Datum: the vertical line axis; z from the housing's underside.
- Houses a drone's parcel winch and docks its hook. 25 a year, light rain.
- Lid and tray at z 71: M3 at x −74 and 88, y ±51.
- Two 6 mm bulkheads from x −63 and 14, y −20 to 36, feet at z 5, screwed from below at y −12 and 28.
- Gearmotor: 26 mm, axis y 22.35, z 45, ending at x 104.
- Circuit board: x 33 and 91, y −41 and 11, z 10.
- Exit sheave: 12 × 4 mm, 3 mm pin along y at x −5.5, z 11.
- On the axis: 9.8 mm hook stem up to z −3.4, 5 mm eyelet from z −2, 4 mm cutter along y at z 4.5.
- 4 mm lock pin along y at z −8, carrying up to 125 N; its solenoid's screws at y 18 and 33, and its lead through the floor at y 48.
- 5 mm Hall switch at x 7, y −10.
- Parcel rests below: M3 at x ±40.5 and ±73.5, y ±44.
- Leads enter in front at x 92, z 40.

Sheave, eyelet, cutter and dock must all line up on one axis, so one piece carries them all. PA12 powder printing allows that without tools or cores.

- The shell is an open-topped tub with 2 mm walls and rounded lower edges. A bulge at the right end clears the gearmotor's tail.
- Cross ribs carry a channel for each bulkhead, with 0.3 mm of play per side. The 2.9 mm screws have only 0.15 mm in their holes, so they take side loads first and the channel backs them up. Even 125 N on two screws presses the 2.4 mm of nylon under their heads with only 9 MPa.
- The sheave sits in a slotted block. The slot's end wall keeps a slack line in the groove.
- The dock is a 20 mm boss below the floor, with a flared mouth that guides the stem in.
- The lock pin's bore is reamed to 4.05 mm, so the dock takes the load and not the solenoid. The pin has 4.85 mm of wall to bear on. At 125 N the peak pressure is about 37 MPa, near the nylon's limit, so this seat must be tested.
- Tray and rests screw into melted-in inserts, which outlast threads in nylon.

The part in CadQuery (millimetres):

```python
"""Winch housing, drawn at its height in the drone: the floor's underside is at z = 246."""

import math
import cadquery as cq

BOTH = (-1, 1)
M3_CLEAR = 3.2
INSERT_D = 4
INSERT_L = 5
PRINT_PLAY = 0.3  # in sintered seats
PLATE_T = 2
TRAY_Z = 319
STRAP_X = 57
BELLY_Z, BELLY_W, BELLY_WALL, BELLY_LEFT, BELLY_RIGHT = 246, 116, 2, -80, 104
BELLY_TOP = TRAY_Z - PLATE_T
BELLY_NOSE = [(99, BELLY_Z), (119, 263), (BELLY_RIGHT, 294)]
BELLY_SCREWS = [(x, s * 51) for x in (-74, 88) for s in BOTH]
BELLY_PORT = (92, 286)
BAY_X, BAY_W = 107, 32  # room for the gearmotor's brake
REST_SCREW = (16.5, 44)
DRUM_Z = 291
DRUM_D = 44
LINE_D = 0.7
DRUM_Y = (DRUM_D + LINE_D) / 2  # the line runs in the plane y = 0
SHEAVE = (3, 12, 4)
SHEAVE_R = 5.5
SHEAVE_BOSS = 5
SHEAVE_GAP = 0.3
EXIT_SHEAVE_Z = 257
BULKHEAD_X, BULKHEAD_T, BULKHEAD_Z, BULKHEAD_SPAN, BULKHEAD_SCREWS = (-63, 14), 6, 251, (-20, 36), (-12, 28)
WINCH_BOARD_AT = (62, -15, 256)
WINCH_BOARD_HOLES = [(a * 29, b * 26) for a in BOTH for b in BOTH]
DOCK_Z, DOCK_D, EXIT_Z, EYELET, EXIT_BLOCK = 230, 20, 244, (5, 1.2, 4), ((-14, 5), (-7.5, 7.5), 261)
CUTTER_Z = 250.5
CUTTER_D = 4
CUTTER_SPAN = (-13, 6)
HALL_AT = (7, -10)
HALL_D = 5
LOCK_Z = 238
LOCK_PIN_D = 4
LOCK_SCREWS = (18, 33)
LOCK_LIFT = 1.3
PIN_D = 3
STEM_D = 9.8
PIN_SEAT = PIN_D + PRINT_PLAY


def turned(points):
    """Revolves a half section of (radius, height) about z."""
    return cq.Workplane("XZ").polyline(points).close().revolve(360, (0, 0), (0, 1))


def rod(d, x, z, y0, y1):
    """A cylinder along y."""
    return cq.Workplane("XZ", origin=(x, y0, z)).circle(d / 2).extrude(y0 - y1)


def pegs(d, places, z0, z1):
    return cq.Workplane(origin=(0, 0, z0)).pushPoints(places).circle(d / 2).extrude(z1 - z0)


def block(xs, ys, zs, radius=0):
    (x0, x1), (y0, y1), (z0, z1) = xs, sorted(ys), zs
    box = cq.Workplane(origin=(x0, y0, z0)).box(x1 - x0, y1 - y0, z1 - z0, centered=False)
    return box.edges("|Z").fillet(radius) if radius else box


def about(size, middle=0):
    return middle - size / 2, middle + size / 2


ORIGIN = [(0, 0)]
BULKHEAD_FEET = [(x + BULKHEAD_T / 2, y) for x in BULKHEAD_X for y in BULKHEAD_SCREWS]
REST_SCREWS = [(a * STRAP_X + c * REST_SCREW[0], b * REST_SCREW[1]) for a in BOTH for b in BOTH for c in BOTH]
WINCH_BOARD_SCREWS = [(WINCH_BOARD_AT[0] + x, WINCH_BOARD_AT[1] + y) for x, y in WINCH_BOARD_HOLES]
BULKHEAD_SEAT, SOLENOID_WIRE, LOCK_BORE = BELLY_Z + 2.6, (0, 48), LOCK_PIN_D + 0.05

floor, bore, sheave = BELLY_Z + BELLY_WALL, STEM_D / 2 + PRINT_PLAY / 2 + 0.1, (SHEAVE[1] / 2 + SHEAVE_GAP, SHEAVE[2] / 2)
(xs, ys, top), eyelet = EXIT_BLOCK, (EYELET[0] + PRINT_PLAY) / 2

belly = (
    cq.Workplane("XZ")
    .polyline([(BELLY_LEFT, BELLY_TOP), (BELLY_LEFT, BELLY_Z), *BELLY_NOSE, (BELLY_RIGHT, BELLY_TOP)])
    .close()
    .extrude(BELLY_W / 2, both=True)
    .edges()
    .filter(lambda e: e.Center().z < BELLY_TOP - 1)
    .fillet(4)
)
room = belly.cut(belly.faces(">Z").shell(-BELLY_WALL))
housing = (
    belly.union(block((BELLY_RIGHT - 8, BAY_X), about(BAY_W, DRUM_Y), (DRUM_Z - 10, BELLY_TOP), 4))
    .cut(room)
    .cut(block((BELLY_RIGHT - 8, BAY_X - BELLY_WALL), about(BAY_W - 2 * BELLY_WALL, DRUM_Y), (DRUM_Z - BAY_W / 2, BELLY_TOP), 2))
)
for x, y in BELLY_SCREWS:
    housing = housing.union(block(about(9, x), (y * 0.91, math.copysign(BELLY_W / 2 - 1, y)), (BELLY_TOP - 12, BELLY_TOP)))
housing = (
    housing.cut(pegs(INSERT_D, BELLY_SCREWS, BELLY_TOP - INSERT_L, BELLY_TOP))
    .cut(pegs(M3_CLEAR, BELLY_SCREWS, BELLY_TOP - 9, BELLY_TOP))
)

# Cross ribs with a channel for each bulkhead
for x in BULKHEAD_X:
    housing = housing.union(block((x - 1.7, x + BULKHEAD_T + 1.7), about(BELLY_W - BELLY_WALL - 1), (floor - 1, BULKHEAD_Z + 2)))
housing = housing.union(pegs(8, REST_SCREWS, floor - 1, BELLY_Z + 8))
for x in BULKHEAD_X:
    housing = housing.cut(
        block((x - 0.3, x + BULKHEAD_T + 0.3), (BULKHEAD_SPAN[0] - 0.3, BULKHEAD_SPAN[1] + 0.3), (BULKHEAD_Z, BELLY_Z + 9))
    )
housing = (
    housing.cut(pegs(M3_CLEAR, BULKHEAD_FEET, BELLY_Z, BULKHEAD_Z))
    .cut(pegs(6.2, BULKHEAD_FEET, BELLY_Z, BULKHEAD_SEAT))
    .cut(pegs(INSERT_D, REST_SCREWS, BELLY_Z, BELLY_Z + INSERT_L))
    .cut(pegs(M3_CLEAR, REST_SCREWS, BELLY_Z, BELLY_Z + INSERT_L + 1.5))
    .union(pegs(6, WINCH_BOARD_SCREWS, floor - 1, WINCH_BOARD_AT[2]))
    .cut(pegs(1.7, WINCH_BOARD_SCREWS, floor + 1, WINCH_BOARD_AT[2]))
)

# Block for the exit sheave; the end wall of its slot keeps the line in the groove
housing = (
    housing.union(block(xs, ys, (floor - 1, top), 2))
    .cut(block(about(2 * sheave[0], -SHEAVE_R), about(2 * sheave[1] + 1.4), (CUTTER_Z, top)))
)
for s in BOTH:
    housing = housing.union(rod(SHEAVE_BOSS + 0.2, -SHEAVE_R, EXIT_SHEAVE_Z, s * (sheave[1] + 0.2), s * (sheave[1] + 1)))
housing = housing.cut(rod(PIN_SEAT, -SHEAVE_R, EXIT_SHEAVE_Z, *ys))

# Dock for the hook, with fairlead, cutter, lock and Hall switch
passage = turned([
    (0, DOCK_Z), (8.4, DOCK_Z), (7.4, DOCK_Z + LOCK_LIFT), (bore, DOCK_Z + 2.8), (bore, EXIT_Z),
    (eyelet + 0.9, EXIT_Z), (eyelet + 0.9, EXIT_Z + 1), (eyelet, EXIT_Z + 1), (eyelet, CUTTER_Z), (0, CUTTER_Z),
])
housing = (
    housing.union(pegs(DOCK_D, ORIGIN, DOCK_Z, floor))
    .union(pegs(HALL_D + 4, [HALL_AT], DOCK_Z, floor))
    .cut(passage)
    .cut(rod(CUTTER_D + PRINT_PLAY, 0, CUTTER_Z, ys[0], CUTTER_SPAN[1]))
    .cut(rod(LOCK_BORE, 0, LOCK_Z, 0, DOCK_D / 2 + 0.5))
    .cut(pegs(HALL_D + PRINT_PLAY, [HALL_AT], DOCK_Z, floor))
    .cut(pegs(M3_CLEAR, [(0, y) for y in LOCK_SCREWS], BELLY_Z, floor))
    .cut(pegs(6, [SOLENOID_WIRE], BELLY_Z, floor))
    .cut(rod(12, *BELLY_PORT, -BELLY_W / 2, 3 - BELLY_W / 2))
)

result = housing
```
